A spring toggle's crank must throw a switch's contacts through this pinion. Distances are in mm forward of the cross shaft, which the pinion's axis meets at right angles.

- Wheel on the cross shaft: 17 teeth, module 1.5, 25° pressure angle, profile shift −0.2, outside diameter 27, on a hub of 16.8 diameter that passes behind the pinion. It must turn 45°.
- Crank: on the pinion's axis, swings 112°, dead centre at 65°. Two opposite pins, 5 diameter at radius 10, reach back to 18.5. A clip turns at 21.6.
- Contacts: touch after 29.5° of the shaft. The crank must be past dead centre by then, and also before they part.
- Bearing: plastic bulkhead from 14.9 to 17.5, bore 14.2, in two halves that close round the pinion. A 26 diameter recess lies behind it.
- Arbor: 7 diameter at 29.7, tapers 0.5° a side to 6.68 diameter at its end at 11.5; the pinion turns on it freely.
- Torque: 10 N m at worst.
- Needed: 20,000 a year.

If the crank were fixed to the pinion, the shaft would have turned 65 × 10/17 = 38° at dead centre, and a slow hand would close the contacts. So the pinion has dogs with free travel between them.

Ten teeth against 17 need 76.5° for the shaft's 45°. The crank swings 112°, which leaves 35.5° free. At dead centre the shaft then stands at (65 − 35.5) × 10/17 = 17°, well short of touching.

Two dogs of 22 mm diameter meet both pins together. At 10 N m each pin pushes with 10 / (2 × 0.010) = 500 N, and the sideways forces cancel. The teeth see about 1.5 kN at a mean radius of 6.6 mm.

Teeth, collar, journal and dogs are one piece of 42CrMo4, metal injection moulded and hardened. The 14 mm journal sits between a 25 mm collar and the dogs, so the bulkhead holds the pinion both ways with 0.15 mm of float. A blind bore, 7 mm at its mouth, has the arbor's taper and runs on it with 0.15 mm of play.

CAD program (CadQuery, mm):

```python
"""Bevel pinion."""

import cadquery as cq
from math import acos, asin, atan, atan2, cos, degrees, hypot, pi, radians, sin, sqrt, tan

DRAFT = 0.5
PLAY = 0.2
ROUND = 0.6
SHAFT_DEPTH = 32.5
THROW = 45
NOSE = 50
BULKHEAD = 46.5
ARBOR_D, ARBOR_END, ARBOR_ROOM = 7, 44, 1
CIRCLIP = 0.7
SWING = 112
DEAD_CENTRE = 65
TOGGLE_DEPTH = 58.5
CRANK_R = 10
CRANK_PLATE = 2.5
CRANK_GAP = 2
CRANK_PIN = 5
CRANK_HALF = CRANK_GAP / 2 + CRANK_PLATE + PLAY
CIRCLIP_AT = TOGGLE_DEPTH - CRANK_HALF - CIRCLIP
DOG_HUB_D, DOG_D = 14.4, 22
MODULE, PINION_TEETH, WHEEL_TEETH, PRESSURE_ANGLE, PROFILE_SHIFT, BACKLASH = 1.5, 10, 17, 25, 0.2, 0.15
PINION_THROW = THROW * WHEEL_TEETH / PINION_TEETH  # a welded contact stops the crank before dead centre, and the handle well short of Off
LOST_MOTION = SWING - PINION_THROW  # either way the crank is past dead centre before the contacts touch or part
PINION_OFF = DEAD_CENTRE - LOST_MOTION / 2
PINION_TOE, PINION_D, PINION_JOURNAL, THRUST_FACE, END_FLOAT = 9, 25, 14, 47.4, 0.15


def polar(radius, angle):
    return radius * cos(radians(angle)), radius * sin(radians(angle))


def disc(diameter, start, end, angle=DRAFT):
    """A disc along Z from start to end, narrowing by the draft angle."""
    height = abs(end - start)
    end_r = diameter / 2 - height * tan(radians(angle))
    cone = cq.Solid.makeCone(diameter / 2, end_r, height, cq.Vector(0, 0, start), cq.Vector(0, 0, end - start))
    return cq.Workplane(obj=cone)


def dogs(free_travel, start, end):
    """A hub with two sectors, between which the crank pins have so many degrees of free travel."""
    half = 90 - free_travel / 2 - degrees(asin(CRANK_PIN / 2 / CRANK_R))
    round_r = DOG_HUB_D / 2 + ROUND  # from the axis to the centres of the rounds
    foot = half + degrees(asin(ROUND / round_r))
    reach = sqrt(round_r**2 - ROUND**2)
    sections = []
    for z in (start, end):
        inset = (z - start) * tan(radians(DRAFT))
        hub_r, dog_r, side_r = DOG_HUB_D / 2 - inset, DOG_D / 2 - inset, hypot(reach, inset)
        tip = half - degrees(asin(inset / dog_r))
        side = half - degrees(atan(inset / reach))
        outline = cq.Workplane("XY", origin=(0, 0, z)).moveTo(*polar(dog_r, -tip))
        for turn in (0, 180):
            outline = (
                outline.threePointArc(polar(dog_r, turn), polar(dog_r, turn + tip))
                .lineTo(*polar(side_r, turn + side))
                .tangentArcPoint(polar(hub_r, turn + foot), relative=False)
                .threePointArc(polar(hub_r, turn + 90), polar(hub_r, turn + 180 - foot))
                .tangentArcPoint(polar(side_r, turn + 180 - side), relative=False)
                .lineTo(*polar(dog_r, turn + 180 - tip))
            )
        sections.append(outline.close().val())
    return cq.Workplane(obj=cq.Solid.makeLoft(sections, True))


def bevel_teeth(teeth, mate, shift, toe, heel):
    """A straight bevel gear with its apex at the origin, from z = toe to heel; involute on the back cone."""
    cone, slant = atan2(teeth, mate), MODULE * hypot(teeth, mate) / 2
    pitch_r, pressure = slant * tan(cone), radians(PRESSURE_ANGLE)
    flank = []
    for height in ((shift - 1.25) * MODULE, shift * MODULE, (shift + 1) * MODULE):
        roll = acos(min(1, pitch_r * cos(pressure) / (pitch_r + height)))
        half = ((pi + 4 * shift * tan(pressure)) * MODULE - BACKLASH) / 4 / pitch_r + tan(pressure) - pressure - tan(roll) + roll
        flank.append((tan(cone + atan(height / slant)), degrees(half / cos(cone))))
    root, root_half = flank[0]
    sections = []
    for z in (toe, heel):
        outline = cq.Workplane("XY", origin=(0, 0, z)).moveTo(*polar(z * root, -root_half))
        for k in range(teeth):
            middle = k * 360 / teeth
            rise, fall = ([polar(z * r, middle + way * a) for r, a in flank] for way in (-1, 1))
            outline = (
                outline.threePointArc(rise[1], rise[2])
                .lineTo(*fall[2])
                .threePointArc(fall[1], fall[0])
                .lineTo(*polar(z * root, middle + 360 / teeth - root_half))
            )
        sections.append(outline.close().val())
    return cq.Workplane(obj=cq.Solid.makeLoft(sections, True))


heel, collar, front, top = (depth - SHAFT_DEPTH for depth in (BULKHEAD, THRUST_FACE, NOSE + END_FLOAT, CIRCLIP_AT - 2 * PLAY))
journal = cq.Workplane("XY", origin=(0, 0, collar)).circle(PINION_JOURNAL / 2).extrude(front - collar)
pinion = (
    bevel_teeth(PINION_TEETH, WHEEL_TEETH, PROFILE_SHIFT, PINION_TOE, heel)
    .rotate((0, 0, 0), (0, 0, 1), 180 / PINION_TEETH - PINION_OFF)
    .union(disc(PINION_D, collar, heel))
    .union(journal)
    .union(dogs(LOST_MOTION, front, top))
    .cut(disc(ARBOR_D, top, ARBOR_END - ARBOR_ROOM - SHAFT_DEPTH))
)

result = pinion
```
